This plate is the front floor of a 95 kg indoor robot, 100 a year. Datum: midway between the drive wheels, x across, y rearward; its underside lies 100 mm above ground. It joins two casters (M8, 61.5 × 51.5 pattern, centred at ±184, −222), two chassis walls (outer faces x ±120, M6 at ±136, −140), two suspension posts (M6 at ±149, −70), two bumper guides (M5 at ±206 and ±230, −160), a laser bracket (M5 at ±20, −203), a small scanner below (two M3 on the diagonal of a 44 square at 0, −305), its tray (M4 at ±40 and ±108, −245), a loudspeaker (61 opening at 0, −125, M3 on a 53 square) and the side covers (M4, inner faces x ±255, y −119, 24 above the underside). Gearmotors need y above −50 free; wheels need y above −105 free beyond x ±171. The bumper's nose slides on the plate's top on two shoes, near ±112, −318; its inner face, an arc of 390 radius with its middle at y −365, comes 8 back when pressed, and the front edge must stay clear of it. A caster carries up to 470 N, trailing 24 mm.

The casters decide the thickness. With its wheel swung outboard, a caster's 470 N acts 88 mm outside the wall, which is 41 N m. Over a strip taken as 120 mm wide, 4 mm plate has a section modulus of 320 mm³, so the stress is about 130 MPa against 235 for S235.

One laser-cut blank then takes every fixing. At 4 mm the plate is thick enough to tap for the tray's M4 and the loudspeaker's M3 screws. The laser bracket gets pressed-in M5 nuts.

The holes for walls and posts are 7 mm for M6, so that these parts find their own places before they are tightened. The rear edge steps forward from y −58 to −110 beyond x ±169, which clears first the gearmotors and then the wheels. Two tabs, 16 mm wide, are bent up at the sides and tapped M4 for the covers. Powder coat protects the steel.

The part in FreeCAD (millimetres):

```python
"""Front floor."""

import math
import FreeCAD as App
import Part
from FreeCAD import Vector

WALL = 3  # of all formed covers
BASE_HALF = 258
BUMPER_NOSE = 368
PLATE = 4  # sheet thickness
BEND_R = 5
FLOOR_Z = 100
FLOOR_HALF, DRIVE_BAY, WHEEL_BAY = 242, 58, 110
WALL_SCREW_X = 136
FLOAT_HOLE = 7
CASTER_X = 184
CASTER_Y = 222
CASTER_HOLES = (61.5, 51.5)  # of a 77 x 67 caster plate
SLIDE_X = 138
SLIDE_T = 22
SLIDE_POST_X = SLIDE_X + SLIDE_T / 2
SLIDE_POST_Y = 70
GUIDE_X, GUIDE_Y = 218, -186  # the guide block's front face at its bore
GUIDE_L = 52
LASER_Y = -276
LASER_BACK = 52
LOW_LASER_Y = -305
TRAY_BACK = -260
SCANNER_FIXING = 44
SPEAKER_Y = -125
SPEAKER_FRAME_CUT = 61  # cut-out
SPEAKER_FRAME_PITCH = 53  # between the screw holes, both ways
CLEAR = {3: 3.4, 5: 5.5, 8: 9}
CLINCH = {5: 6.4}
SIDES = (1, -1)


def pair(x, y):
    """A point on the right and its mirror image on the left."""
    return [(s * x, y) for s in SIDES]


def grid(x, y, wide, high):
    return [(x + i * wide / 2, y + j * high / 2) for i in SIDES for j in SIDES]


SIDE_COVER_SCREWS = [Vector(s * BASE_HALF, -119, 124) for s in SIDES]
CASTER_BOLTS = [p for x, y in pair(CASTER_X, -CASTER_Y) for p in grid(x, y, *CASTER_HOLES)]
FLOOR_SCREWS = pair(WALL_SCREW_X, -140)
POST_FOOT_SCREWS = pair(SLIDE_POST_X, -SLIDE_POST_Y)
GUIDE_SCREWS = [p for e in SIDES for p in pair(GUIDE_X + e * 12, GUIDE_Y + GUIDE_L / 2)]
LASER_FOOT_SCREWS = pair(20, LASER_Y + LASER_BACK + 21)
SCANNER_SCREWS = [(-e * SCANNER_FIXING / 2, LOW_LASER_Y + e * SCANNER_FIXING / 2) for e in SIDES]
TRAY_SCREWS = [p for x in (40, 108) for p in pair(x, TRAY_BACK + 15)]
SPEAKER = (0, SPEAKER_Y)
SPEAKER_SCREWS = grid(*SPEAKER, SPEAKER_FRAME_PITCH, SPEAKER_FRAME_PITCH)


def holes(points, d):
    """Drills right through the floor."""
    return [Part.makeCylinder(d / 2, PLATE + 2, Vector(x, y, FLOOR_Z - 1)) for x, y in points]


def flange(corner, side, wide, high, tongue):
    """A flange bent up. corner: the middle of the line where its outer face meets that of the sheet; high: its length from there."""
    back = BEND_R + PLATE

    def at(x, z):
        return corner + Vector(side * x, -wide / 2, z)

    def on_bend(radius):
        d = radius * math.sqrt(0.5)
        return at(d - back, back - d)

    profile = Part.Wire([
        Part.LineSegment(at(-back - tongue, 0), at(-back, 0)).toShape(),
        Part.Arc(at(-back, 0), on_bend(back), at(0, back)).toShape(),
        Part.LineSegment(at(0, back), at(0, high)).toShape(),
        Part.LineSegment(at(0, high), at(-PLATE, high)).toShape(),
        Part.LineSegment(at(-PLATE, high), at(-PLATE, back)).toShape(),
        Part.Arc(at(-PLATE, back), on_bend(BEND_R), at(-back, PLATE)).toShape(),
        Part.LineSegment(at(-back, PLATE), at(-back - tongue, PLATE)).toShape(),
        Part.LineSegment(at(-back - tongue, PLATE), at(-back - tongue, 0)).toShape(),
    ])
    return Part.Face(profile).extrude(Vector(0, wide, 0))


# The corners toward the drives: room for the gearmotors, and for the wheels.
floor_edge = [(SLIDE_X + 31, -DRIVE_BAY), (SLIDE_X + 31, -WHEEL_BAY), (FLOOR_HALF, -WHEEL_BAY)]

half = floor_edge + [(x, back - BUMPER_NOSE) for x, back in ((FLOOR_HALF, 120), (200, 69), (120, 33), (40, 16))]
plan = [Vector(x, y, FLOOR_Z) for x, y in half + [(-x, y) for x, y in reversed(half)]]
floor = Part.Face(Part.makePolygon(plan + plan[:1])).extrude(Vector(0, 0, PLATE))
corners = [
    e for e in floor.Edges
    if abs(e.Vertexes[0].Z - e.Vertexes[-1].Z) > 1 and abs(e.CenterOfMass.x) < FLOOR_HALF - 1
]
floor = floor.makeFillet(3, corners)

# Tabs bent from the plate, to lie against the inside of a cover; with their holes.
tabs, drills = [], []
for side, screw in zip(SIDES, SIDE_COVER_SCREWS):
    inside = screw - Vector(side * WALL, 0, 0)
    corner = Vector(inside.x, inside.y, FLOOR_Z)
    tabs.append(flange(corner, side, 16, screw.z - FLOOR_Z + 9, 20))
    drills.append(Part.makeCylinder(4 / 2, PLATE + 2, inside + Vector(side, 0, 0), Vector(-side, 0, 0)))
floor = floor.multiFuse(tabs).removeSplitter()

drills += holes(CASTER_BOLTS, CLEAR[8])
drills += holes(FLOOR_SCREWS + POST_FOOT_SCREWS, FLOAT_HOLE)
drills += holes(GUIDE_SCREWS, CLEAR[5])
drills += holes(LASER_FOOT_SCREWS, CLINCH[5])
drills += holes(SCANNER_SCREWS, CLEAR[3])
drills += holes(TRAY_SCREWS, 4)
drills += holes(SPEAKER_SCREWS, 3)
drills += holes([SPEAKER], SPEAKER_FRAME_CUT)

result = floor.cut(drills)
Part.show(result)
```
